- Upper housing of a 107 g quadcopter; 200,000 a year. It is gripped by hand and falls 1 m.
- Datum: centreline, nose -y, z up from the feet; mm.
- Frame: deck z = 34, dowel slots 1.3 wide along y and 1.7 long across at (±18, -28.55). Pillars at (±13, -2) end at z = 46; 1.7 screws rise through them to z = 50.9.
- Front cover: edge 0.2 inside this line in side view (y, z): (-51.6, 63), (-45.8, 45.4), (-28.6, 36.3), (-6.8, 41.8), (-15.3, 57.4). Its screws rise at (±10.7, -26.6).
- Servo: 11.6 x 13.5 x 6.2, corner at (-3.3, -41.6, 46). Pinion: 16.8 diameter, 3 wide, centre (-6.2, -38.5, 49.1). Below the floor it turns the camera head, whose teeth (module 0.6, 38 to the full circle) centre on y = -43.3, z = 30.5.
- Eye panel: 33.4 wide near its foot, z = 46 to 57; two 1.4 pegs at x = ±2.1, z = 52, to be headed behind. The eye board, 22 x 8 x 0.8, sits on these pegs with its back at y = -47.5.
- Battery: 21 wide ahead of y = 0.9, wider behind, where its tail closes the shell's end; top z = 52, leaves rearwards; side catches bear at y = 32, z = 44 to 51.

One housing has to locate face, servo and battery, so I mould it in ABS, which is stiff and holds its sizes. Walls are 1 mm.

A 1.2 mm floor with its top at z = 46 carries the servo. Two clips with sloped barbs wedge it down, and a slot lets the pinion reach through. A wall 2.2 mm thick behind the face takes the panel's pegs in 1.55 mm holes; the front opening gives the heading tool its way in.

Bosses hang from the roof onto the frame's pillars, so each rear screw clamps solid plastic and reaches 4.9 mm into its boss. Two 1.2 mm dowels locate the front fore and aft, within 0.05 mm; across, their slots leave it 0.25 mm each way. Two ribs under the roof slope down to z = 52.3 and bring the battery's nose to its height.

The battery's catches bear on windows cut through the flanks. They need slides in the mould, as the face opening does, but save separate catch pieces. Windows under the clips' barbs let the core form those without more slides.

The model, in CadQuery:

```python
"""Body shell."""

import math
import cadquery as cq

WALL = 1.0  # shells and covers
DRAFT, RIB_DRAFT = 1.0, 0.6
SIDES = (1, -1)
PILOT_D = 1.4
DEEP_PILOT = 11
CLEAR_D = 2.1
STAKE_HOLE = 1.55
DECK_Z = 34
DECK_T = 1.1
PEG_D = 1.2
BODY = [(-54, 19.6, 13.3, 58.8), (-42, 21.0, 15.0, 59.1), (-28, 22.5, 16.4, 59.2), (-12, 22.4, 17.1, 58.8), (8, 20.5, 16.8, 57.7), (28, 18.8, 15.9, 56.2), (47, 17.9, 15.2, 54.7)]
SHOULDER_R, NOSE_R, NOSE_Y, NOSE_RAKE, TAIL_Y = 3, 2.2, -52.5, 3, 45
CHIN_Z, CHIN_T = 44.8, 1.2
FLOOR_Z = CHIN_Z + CHIN_T
FLANK = [(-56, CHIN_Z), (-50.5, CHIN_Z), (-45.3, 42), (-42.3, DECK_Z), (TAIL_Y, DECK_Z), (TAIL_Y - 0.6, 45), (TAIL_Y - 3, 62), (-56, 62)]  # the shell from the side
SEAM = [(-15.3, 63), (-15.3, 57.4), (-6.8, 41.8), (-28.6, 36.3), (-45.8, 45.4), (-51.6, 63)]  # the front cover's opening from the side
FLANK_R = 2.5
SEAM_R = 2
FLOOR_HALF, FLOOR_END, TIE_T, TIE_SPREAD = 13, -28, 1.1, 3  # the floor under the front cover
FRONT_SCREW, REAR_SCREW, DOWEL = (10.7, -26.6), (13, -2), (18, FLOOR_END - TIE_T / 2)
PILLAR_TOP = FLOOR_Z
ROOF_BOSS_D = 3.4
LATCH = [(24.4, 51.3), (31.6, 51.3), (32.4, 44), (25, 44)]  # the window in each flank
EYE_Z = 52
PANEL_BASE = (18.2, 14, FLOOR_Z, 57.1, 2.6)  # half widths below and above, lower and upper edge, corner radius
SEAT_PLANE = (-50.5, -11)
LAMP_WALL_Y, LAMP_WALL_T, LAMP_WALL_HALF, LAMP_WALL_TOP = -47.5, 2.2, 4.2, 56
EYE_POST_X = 2.1
EYE_POSTS = [(s * EYE_POST_X, EYE_Z) for s in SIDES]
GATE_RELIEF, GATE_RELIEF_Y = (3.6, 2), -49.7
EYE_ROOM = (15.4, 12.6, FLOOR_Z, 56.2, 1.2)  # behind the panel
PIVOT = (0, -43.3, 30.5)
GEAR_M = 0.6
PINION_TEETH = 26
SECTOR_TEETH = 38
GEAR_X = -6.2
PINION_W = 3
SERVO = (13.5, 6.2, 11.6)
SERVO_COLLAR = 1.2
GEAR_CENTRES = GEAR_M * (PINION_TEETH + SECTOR_TEETH) / 2
SERVO_X, SERVO_Z = GEAR_X + PINION_W / 2 + 0.2 + SERVO_COLLAR, FLOOR_Z + SERVO[1] / 2
MESH_ANGLE = math.degrees(math.asin((SERVO_Z - PIVOT[2]) / GEAR_CENTRES))
SERVO_Y = PIVOT[1] + GEAR_CENTRES * math.cos(math.radians(MESH_ANGLE))
SERVO_CLIP_T = 1.2
CLIP_W = 4
CLIP_BARB = 0.45
CLIP_NOSE = 1.4
CLIP_WINDOW = 1.4
CLIP_WINDOW_W = 5
CLIP_PLAY, SERVO_WEDGE = 0.15, 0.27  # room under a barb's tip; the servo's barbs slope down from there and wedge it onto the floor
CASE_NOSE = -14
CASE_TOP = 52
RAIL_X, RAIL_T, RAIL_KNEE, RAIL_END = 5, 0.9, -7, 12  # two ramps under the roof bring the battery's nose down
SPRING_X = 14.55


def both(*points):
    """Each point of the left side and its twin on the right."""
    return [(s * p[0], *p[1:]) for p in points for s in SIDES]


def across(points, x0, x1, radius=0):
    """An outline in y and z, drawn out from x0 to x1."""
    prism = cq.Workplane("YZ", origin=(x0, 0, 0)).polyline(points).close().extrude(x1 - x0)
    return prism.edges("|X").fillet(radius) if radius else prism


def block(x0, x1, y0, y1, z0, z1, draft=0):
    """A block with these sides at z0; with draft it narrows on its way to z1, with negative draft it widens."""
    (x0, x1), (y0, y1), height = sorted((x0, x1)), sorted((y0, y1)), z1 - z0
    lean = height * math.tan(math.radians(draft))
    return cq.Workplane("XZ", origin=(x0, y1, z0)).wedge(
        x1 - x0, height, y1 - y0, lean, lean, x1 - x0 - lean, y1 - y0 - lean, centered=False
    )


def peg(diameter, length, lead=0.3):
    """A pin that hangs from z = 0, with a lead-in."""
    return cq.Workplane("XY").circle(diameter / 2).extrude(-length).faces("<Z").edges().chamfer(lead)


def boss(length, diameter):
    """A screw boss that stands on z = 0 and widens toward its root."""
    return cq.Solid.makeCone(diameter / 2, diameter / 2 + length * math.tan(math.radians(DRAFT)), length)


def clip(catch, thickness, wedge=0):
    """A snap arm that stands on z = 0 behind x = 0; at that height its barb looks to +x, and the barb's root lies lower by wedge."""
    return (
        cq.Workplane("XZ", origin=(0, CLIP_W, 0))
        .polyline([(-thickness - 0.1, 0), (-0.05, 0), (0, catch - wedge), (CLIP_BARB, catch), (CLIP_BARB, catch + 0.4), (-0.3, catch + CLIP_NOSE), (-thickness, catch + CLIP_NOSE)])
        .close()
        .extrude(2 * CLIP_W)
        .intersect(block(-2, 2, -CLIP_W / 2, CLIP_W / 2, 0, catch + CLIP_NOSE, RIB_DRAFT))
    )


def clip_window(thickness):
    """The opening in the plate under a clip's barb, through which the mould reaches it."""
    return block(-0.05, CLIP_WINDOW, -CLIP_WINDOW_W / 2, CLIP_WINDOW_W / 2, -thickness, 0)


def pilot(depth):
    """The hole for a screw that comes from below z = 0, with its lead-in."""
    hole = cq.Solid.makeCone(PILOT_D / 2, PILOT_D / 2 - depth * math.tan(math.radians(RIB_DRAFT)), depth)
    return cq.Workplane(obj=hole).union(cq.Solid.makeCone(PILOT_D / 2 + 0.3, PILOT_D / 2 - 0.1, 0.4))


def trapezoid(points):
    """The flat face within these corners."""
    return cq.Face.makeFromWires(cq.Wire.makePolygon([cq.Vector(*p) for p in points], close=True))


def body_section(row, inset, foot):
    """The outline across the body at one row, inset from the skin, from the roof down to z = foot."""
    y, low, high, roof = row
    lean = (low - high) / (roof - DECK_Z)
    half = lambda z: low - lean * (z - DECK_Z) - inset * math.hypot(1, lean)
    section = trapezoid([(-half(foot), foot), (half(foot), foot), (half(roof - inset), roof - inset), (-half(roof - inset), roof - inset)])
    shoulders = [v for v in section.Vertices() if v.Center().y > foot + 1]
    outline = section.fillet2D(SHOULDER_R - inset, shoulders).outerWire()
    return outline.moved(cq.Location(cq.Plane.named("XZ", origin=(0, y, 0))))


def nose_plane(inset=0):
    return cq.Plane((0, NOSE_Y + inset, CHIN_Z), (1, 0, 0), (0, math.cos(math.radians(NOSE_RAKE)), -math.sin(math.radians(NOSE_RAKE))))


def body(inset=0):
    """The body's skin, or the room that lies inset within it."""
    skin = cq.Workplane(obj=cq.Solid.makeLoft([body_section(row, inset, DECK_Z - 1 - inset) for row in BODY]))
    skin = skin.cut(cq.Workplane(nose_plane(inset * 1.2)).rect(200, 200).extrude(-20))
    if not inset:
        skin = skin.faces("<Y").edges("not <Z").fillet(NOSE_R)
    return skin


def eye_outline(shape, inset=0):
    low, high, z0, z1, radius = shape
    lean = (low - high) / (z1 - z0)
    low, high = low - inset * (math.hypot(1, lean) + lean), high - inset * (math.hypot(1, lean) - lean)
    outline = trapezoid([(-low, z0 + inset), (low, z0 + inset), (high, z1 - inset), (-high, z1 - inset)])
    return outline.fillet2D(max(radius - inset, 0.4), outline.Vertices())


def raked(y, rake):
    """A plane across the nose that passes y at the eyes' height and leans back by rake, with heights as on the body."""
    up = cq.Vector(0, math.sin(math.radians(rake)), math.cos(math.radians(rake)))
    return cq.Plane(cq.Vector(0, y, EYE_Z) - up * EYE_Z, cq.Vector(1, 0, 0), cq.Vector(1, 0, 0).cross(up))


def eye_window(reach=10):
    """The opening for the eye panel, and the room behind it for the eye board."""
    forward = cq.Vector(0, -reach, 0)
    room_plane = cq.Plane.named("XZ", origin=(0, LAMP_WALL_Y + LAMP_WALL_T - 0.3, 0))
    panel = cq.Solid.extrudeLinear(eye_outline(PANEL_BASE, -0.1).moved(cq.Location(raked(*SEAT_PLANE))), forward)
    room = cq.Solid.extrudeLinear(eye_outline(EYE_ROOM).moved(cq.Location(room_plane)), forward)
    return cq.Workplane(obj=panel).union(room)


def latch_window(side):
    return across(LATCH, *sorted((side * SPRING_X, side * 26)), radius=0.9)


def cover_room():
    """The opening that the front cover closes, down to the ridge of the floor and its ties."""
    foot = FLOOR_HALF + TIE_SPREAD
    ridge = (
        cq.Workplane("XZ")
        .polyline([(-foot, DECK_Z), (foot, DECK_Z), (FLOOR_HALF, CHIN_Z), (FLOOR_HALF, FLOOR_Z), (-FLOOR_HALF, FLOOR_Z), (-FLOOR_HALF, CHIN_Z)])
        .close()
        .extrude(60)
    )
    return across(SEAM, -30, 30, radius=SEAM_R).cut(ridge)


def flank():
    """The shell's outline from the side, drawn right across."""
    return (
        across(FLANK, -60, 60)
        .edges("|X")
        .filter(lambda e: e.Center().z < CHIN_Z - 1 and (e.Center().y > 0 or e.Center().z > DECK_Z + 1))
        .fillet(FLANK_R)
    )


SERVO_FRONT = SERVO_Y - SERVO[1] / 2
SERVO_CLIPS = [
    cq.Location((SERVO_X + SERVO[2] - CLIP_W / 2, SERVO_FRONT - 0.03, FLOOR_Z), (0, 0, 1), 90),  # stands aside of the hot tip that heads the eye panel's pegs
    cq.Location((SERVO_X + SERVO[2] / 2 - 0.8, SERVO_FRONT + SERVO[0] + 0.03, FLOOR_Z), (0, 0, 1), -90),
]


def pinion_slot():
    """The pinion reaches down through the floor, and can't leave its shaft there."""
    reach = GEAR_M * (PINION_TEETH / 2 + 1) - 0.1
    return block(GEAR_X - PINION_W / 2 - 0.3, GEAR_X + PINION_W / 2 + 0.3, SERVO_Y - reach, SERVO_Y + reach, CHIN_Z, FLOOR_Z)


roof = 60

# the battery's ramps and the rear screws' bosses, which stand free of the flanks
ramps = [
    block(s * (RAIL_X - RAIL_T / 2), s * (RAIL_X + RAIL_T / 2), CASE_NOSE, RAIL_END, CASE_TOP + 0.3, roof, -RIB_DRAFT)
    for s in SIDES
]
ribs = ramps[0].union(ramps[1])
ribs = ribs.cut(across([(RAIL_KNEE, CASE_TOP + 0.3), (RAIL_END + 1, CASE_TOP), (RAIL_END + 1, BODY[4][3])], -10, 10))
for p in both((*REAR_SCREW, PILLAR_TOP)):
    ribs = ribs.union(boss(roof - PILLAR_TOP, ROOF_BOSS_D).translate(cq.Vector(*p)))
    ribs = ribs.cut(pilot(DEEP_PILOT).translate(p))
ribs = ribs.intersect(body(WALL / 2))

# tie the floor to the skirts
ties = (
    across([(FLOOR_END - TIE_T + 0.1, DECK_Z), (FLOOR_END - 0.1, DECK_Z), (FLOOR_END + 0.1, CHIN_Z), (FLOOR_END - TIE_T - 0.1, CHIN_Z)], FRONT_SCREW[0], 24)
    .union(boss(CHIN_Z - DECK_Z, PEG_D + 0.4).translate(cq.Vector(*DOWEL, DECK_Z)))
    .mirror("YZ", union=True)
    .union(block(-24, 24, NOSE_Y, SEAM[4][0], CHIN_Z, roof))  # the nose is solid round the eye window
    .cut(cover_room())
    .intersect(body(WALL / 2))
)

shell = (
    body()
    .cut(body(WALL))
    .intersect(flank())
    .cut(across(SEAM, -30, 30, radius=SEAM_R))
    .union(ribs)
)

# floor and lamp wall under the front cover
shell = (
    shell.union(block(-FLOOR_HALF, FLOOR_HALF, NOSE_Y + 0.8, FRONT_SCREW[1] + 2.4, CHIN_Z, FLOOR_Z))
    .union(ties)
    .cut(eye_window())
    .cut(cq.Workplane("XY", origin=(0, GATE_RELIEF_Y, CHIN_Z)).box(*GATE_RELIEF, CHIN_T, centered=(True, True, False)))  # room for the eye panel's gate
)
back, half = LAMP_WALL_Y + LAMP_WALL_T, LAMP_WALL_HALF
lamp_wall = (
    cq.Workplane("XZ", origin=(0, LAMP_WALL_Y, 0))
    .polyline([(-half, FLOOR_Z), (half, FLOOR_Z), (half - 0.5, LAMP_WALL_TOP), (0.5 - half, LAMP_WALL_TOP)])
    .close()
    .pushPoints(EYE_POSTS)
    .circle(STAKE_HOLE / 2)
    .extrude(-3)
    .intersect(across([(LAMP_WALL_Y, FLOOR_Z), (back + 0.1, FLOOR_Z), (back - 0.1, LAMP_WALL_TOP), (LAMP_WALL_Y, LAMP_WALL_TOP)], -half, half))
)
shell = shell.union(lamp_wall)
for p in both((*FRONT_SCREW, DECK_Z)):
    shell = shell.union(boss(CHIN_Z - DECK_Z, CLEAR_D + 2).translate(cq.Vector(*p)))
    shell = shell.cut(cq.Solid.makeCone(CLEAR_D / 2 + 0.1, CLEAR_D / 2 - 0.03, FLOOR_Z - DECK_Z).translate(cq.Vector(*p)))
for p in both((*DOWEL, DECK_Z)):
    shell = shell.union(peg(PEG_D, DECK_T + 0.3).translate(p))

# the servo's seat: a clip at each end and a rib on each side
shell = shell.cut(pinion_slot())
for place in SERVO_CLIPS:
    shell = shell.union(cq.Workplane(obj=clip(SERVO[1] + CLIP_PLAY, SERVO_CLIP_T, SERVO_WEDGE).val().moved(place)))
    shell = shell.cut(cq.Workplane(obj=clip_window(CHIN_T).val().moved(place)))
for x in (SERVO_X - 0.05 - WALL, SERVO_X + SERVO[2] + 0.05):
    shell = shell.union(block(x, x + WALL, SERVO_Y + 3.5, SERVO_Y + 7.5, FLOOR_Z, FLOOR_Z + 2.5, RIB_DRAFT))
for s in SIDES:
    shell = shell.cut(latch_window(s))

result = shell
```
